A data cable runs up a lift truck's mast, over a pulley and down to the carriage. As the lift chains stretch, the cable is drawn up by as much as 58 mm. Your part holds the cable's fixed end and gives way against a spring.

Measure from the underside of a fixed steel lug, z up.

- The lug is 40 mm high and has an upright hole of 12.2 mm.
- The coil spring pushes up against the lug. It is 18 mm outside, of 1.4 mm wire, and 110 mm long with new chains; it pulls the cable with 20 to 45 N.
- The cable is 5.5 mm thick and comes from below. A gland with an M12 x 1.5 male thread, 8 mm long, grips it under the spring.
- A mast tie stands 13 mm from the hole's axis, beside the lug.

The part must stay captive if the cable is unplugged. Dry indoor use; 200 a year.

The cable must pass through the middle of its own tensioner, so this is a tube that slides in the lug. I turn it from 6061-T6 bar. The load is only 45 N, and aluminium drills easily from both ends over the 176 mm length.

- The bore is 8 mm, which leaves 2.5 mm over the cable.
- The stem is 12 mm, with 0.2 mm of play in the lug.
- The foot is 20 mm in diameter and 16 mm long. Its shoulder carries the 18 mm spring, and an M12 thread 10 mm deep takes the gland.
- Above the shoulder a 14.6 mm length guides the spring, whose inside is 15.2 mm. It ends 60 mm below the lug, so it is also the upper stop: 60 mm of travel for 58 mm of chain wear.
- A circlip groove near the top keeps the tube captive. The ring stands 5 mm above the lug with new chains. Under the groove 1.75 mm of wall remains.

The part in build123d (millimetres):

```python
"""Tensioner tube. The cable runs down its bore into a gland. It rises against its spring as the chains wear, by 3 % of their length. Origin on the spring's seat; DIN 471 groove."""

from build123d import *

X, Y, Z = Vector(1, 0, 0), Vector(0, 1, 0), Vector(0, 0, 1)
CUT = Mode.SUBTRACT
PITCH = {3: 0.5, 4: 0.7, 5: 0.8, 6: 1, 8: 1.25, 10: 1.5, 12: 1.75, 16: 2}
TENSION_LUG_H, TENSION_HEAD_H, TAKE_UP = 40, 16, (-5, 60)
TENSION_SPRING_L = 110


def at(x=0, y=0, z=0, up=Z, along=None):
    """A place: where a piece's origin lies, and which way its z (up) and x (along) point."""
    up = Vector(up).normalized()
    along = Vector(along) if along is not None else Y if abs(up.X) > 0.9 else X
    return Location(Plane((x, y, z), x_dir=along - up * along.dot(up), z_dir=up))


def outline(*corners):
    """A polygon; a third number rounds that corner."""
    with BuildSketch() as sketch:
        Polygon(*[corner[:2] for corner in corners], align=None)
        for u, v, *radius in corners:
            if radius and radius[0]:
                fillet(sketch.vertices().sort_by_distance((u, v, 0))[0], radius[0])
    return sketch.sketch


def turned(*corners, place=Location(), mode=Mode.ADD):
    """A profile of (diameter, z) revolved about z."""
    section = place * (Plane.XZ * outline(*[(d / 2, *rest) for d, *rest in corners]))
    revolve(section, Axis.Z.located(place), mode=mode)


def blind_threads(size, depth, places, pitch=None, drilled=None):
    """Tapped holes that run down from each place, with the tap drill's run-out and point."""
    pitch = pitch or PITCH[size]
    core, drilled = size - pitch, drilled or depth + 3 * pitch
    for place in places:
        turned((0, 0), (size, 0), (size, -depth), (core, -depth), (core, -drilled), (0, -drilled - 0.3 * core), place=place, mode=CUT)


TENSION_CLIP_Z = TENSION_SPRING_L + TENSION_LUG_H - TAKE_UP[0]

with BuildPart() as tube:
    foot, stop, clip = -TENSION_HEAD_H, TENSION_SPRING_L - TAKE_UP[1], TENSION_CLIP_Z
    turned((8, foot), (20, foot), (20, 0), (14.6, 0), (14.6, stop), (12, stop), (12, clip), (11.5, clip), (11.5, clip + 1.1), (12, clip + 1.1), (12, clip + 4.5), (11, clip + 5), (8, clip + 5))
    blind_threads(12, 10, [at(z=foot, up=-Z)], pitch=1.5)

result = tube.part
```
